Needed is the beam of a palletizing arm's second link, between a round elbow housing of 230 mm and a round wrist housing of 146 mm whose axes are vertical and 960 mm apart. The housings are 135 and 128 mm high. The beam holds 80 kg at the wrist, and may add no more than 0.5 mm of sag. Four ribs 8 mm thick are welded along its sides, 28 mm above and below its centre line, with a stop bar on each upper rib. Three cables and an air tube, up to 10 mm thick, run inside; they enter and leave through the top, 253 and 798 mm from the elbow, under plates with four M4 on an 80 mm square, whose fittings are up to 58 mm across underneath. A connector tab takes two M4 on one side at 821 and 843 mm, 44 above the centre line. 120 a year.

Cables inside and ribs outside both suit a square tube, so the beam is sawn from mild steel tube, 120 × 120 × 4 mm. That height just fits against both housings and leaves room for the welds.

Sag decides the section. With about 4.02 × 10⁶ mm⁴, the payload bends it by 785 × 960³/(3 × 210,000 × 4.02 × 10⁶) = 0.27 mm even without the ribs.

Both ends are coped on the mill to the housings' radii, 115 and 73 mm, so that the top and bottom walls meet the round shells closely. The side walls end square and touch the shells only with their inner edges. Outside, this leaves a groove 2.3 mm wide at the elbow and 5.2 mm at the wrist, closed at its root, which the weld must fill. The piece is about 813 mm long between the tips of its copes.

Two 60 mm openings in the top give the fittings their room. The one near the elbow is the weak spot: with it cut out, the payload's 555 Nm there gives about 12 MPa without the ribs. The M4 threads for plates and tab are tapped straight into the 4 mm wall, enough for such light parts.

The model, in build123d:

```python
"""Second link tube."""

from math import sqrt
from build123d import *

def corners(x, y):
    return [(x, y), (-x, y), (-x, -y), (x, -y)]


LINK_2 = 960
PORT_UNDER = 60
PORT_HOLES = corners(40, 40)
PORTS_2 = (253, 798)
DRUM_D = 230
FORE_Z = 660
TUBE_2 = (120, 120, 4, 8)
WRIST_D = 146
POST_X = 832
POST_Z = 696
POST_HOLES = [(-11, 8), (11, 8)]


def rounds(d, z0, z1, points=((0, 0),), mode=Mode.ADD, plane=Plane.XY):
    with Locations(*[plane.location * Pos(x, y, (z0 + z1) / 2) for x, y in points]):
        Cylinder(d / 2, abs(z1 - z0), mode=mode)


def holes(d, z0, z1, points=((0, 0),), plane=Plane.XY):
    rounds(d, z0, z1, points, Mode.SUBTRACT, plane)


def box_tube(size, x=0):
    """The section of a rectangular tube that runs along x."""
    w, h, wall, r = size
    with BuildSketch(Plane.YZ.offset(x)) as section:
        RectangleRounded(w, h, r)
        RectangleRounded(w - 2 * wall, h - 2 * wall, r - wall, mode=Mode.SUBTRACT)
    return section.sketch


FRONT = Plane.XZ


def cope(drum, tube):
    """How far from a drum's axis a tube's side walls meet the drum."""
    return sqrt((drum / 2) ** 2 - (tube[0] / 2 - tube[2]) ** 2)


TUBE_2_START, TUBE_2_END = cope(DRUM_D, TUBE_2), LINK_2 - cope(WRIST_D, TUBE_2)
TUBE_2_POST_HOLES = [(POST_X + x, POST_Z + z - FORE_Z) for x, z in POST_HOLES]

w, h = TUBE_2[0] / 2, TUBE_2[1] / 2
with BuildPart() as tube:
    extrude(box_tube(TUBE_2, TUBE_2_START), TUBE_2_END - TUBE_2_START, dir=(1, 0, 0))
    holes(DRUM_D, -h, h)
    holes(WRIST_D, -h, h, [(LINK_2, 0)])
    holes(PORT_UNDER, 0, h, [(x, 0) for x in PORTS_2])
    holes(4, 0, h, [(at + x, y) for at in PORTS_2 for x, y in PORT_HOLES])
    holes(4, 0, w, TUBE_2_POST_HOLES, FRONT)

result = tube.part
```
